Four cables, each 9 mm thick, run side by side as a flat band 36 mm wide to a motor that turns with its wheel. The band is bent at every turn, and the movement must not creep along to the plugs. It needs a grip that spares the sheaths at two places, with the same piece used for both:

- a milled steel channel 40 mm wide and 32 mm high, closed by a flat lid;
- a plastic pocket 32 mm across the band's flat side, 12 mm long in the cables' direction, and 43.7 mm deep along the band's width. It is open at the top, and the band's middle lies 20.2 mm above its floor.

Otherwise the band runs through the middle, and it can't be threaded in, because its plugs are already on. Pull on the band is light. Wet, dust, frost and summer heat. Each vehicle has four such grips.

Yearly need: 96 pieces, two to a grip.

Since the band can't be threaded, each grip is split along the band's middle into two equal halves. EPDM rubber holds the cables by friction without cutting their sheaths, and stands weather and frost.

Each half is 40.4 mm wide, 16.4 mm high and 12 mm thick. Two of them are 32.8 mm high in a space of 32 mm, so closing the channel squeezes them by 0.8 mm on to the cables. In width they are 0.4 mm over the channel, and in the pocket half of that width puts the band 20.2 mm above the floor. The pocket also sets the thickness. As it has no lid, the halves are glued into it.

The trough is 36 mm wide and 4.5 mm deep, half the band, with ends rounded to the outer cables. Under it 11.9 mm of rubber is left to give way.

The outline is the same through the whole thickness, so the blocks are cut by water jet from 12 mm sheet; a laser would char rubber this thick. A mould would not pay for 96 a year.

CAD program (build123d, mm):

```python
"""Cable block."""

import math
from build123d import *

CORE_D, CORES = 9, ("U", "V", "W", "signal")  # a traction motor's three single cores, and the cable of its brake and encoder
CARRIER_T = 40
CABLE_WAY = 40
CABLE_FLOOR = 6
CABLE_BLOCK_T = 12
CABLE_SQUEEZE = 0.4
SEAT = 2  # depth of the milled seat that the channel's lid lies in
BAND_W = len(CORES) * CORE_D


def moved(points, by):
    return [(p[0] + by[0], p[1] + by[1], *p[2:]) for p in points]


def outline(points):
    """A face in XY through corners (x, y) or (x, y, radius)."""
    ends = []
    for before, here, after in zip(points[-1:] + points[:-1], points, points[1:] + points[:1]):
        p = Vector(*here[:2])
        if len(here) < 3:
            ends.append((p, None, p))
            continue
        a, b = (Vector(*before[:2]) - p).normalized(), (Vector(*after[:2]) - p).normalized()
        half, r = math.radians(a.get_angle(b)) / 2, here[2]
        ends.append((p + a * (r / math.tan(half)), p + (a + b).normalized() * (r / math.sin(half) - r), p + b * (r / math.tan(half))))
    edges = []
    for (start, middle, end), (following, _, _) in zip(ends, ends[1:] + ends[:1]):
        if middle is not None:
            edges.append(Edge.make_three_point_arc(start, middle, end))
        if (following - end).length > 1e-6:
            edges.append(Edge.make_line(end, following))
    return facing_up(edges)


def facing_up(edges):
    face = Face(Wire(edges))
    return face if face.normal_at().Z > 0 else -face


def rounded(w, h, r, at=(0, 0)):
    return outline(moved([(-w / 2, -h / 2, r), (w / 2, -h / 2, r), (w / 2, h / 2, r), (-w / 2, h / 2, r)], at))


def block(x0, x1, y0, y1, z0, z1, mode=Mode.ADD):
    with Locations(((x0 + x1) / 2, (y0 + y1) / 2, (z0 + z1) / 2)):
        Box(abs(x1 - x0), abs(y1 - y0), abs(z1 - z0), mode=mode)


CABLE_WAY_H = CARRIER_T - SEAT - CABLE_FLOOR

x = (CABLE_WAY + CABLE_SQUEEZE) / 2
with BuildPart() as p:
    block(-x, x, -CABLE_WAY_H / 2 - CABLE_SQUEEZE, 0, -CABLE_BLOCK_T / 2, CABLE_BLOCK_T / 2)
    extrude(rounded(BAND_W, CORE_D, CORE_D / 2), CABLE_BLOCK_T, both=True, mode=Mode.SUBTRACT)

result = p.part
```
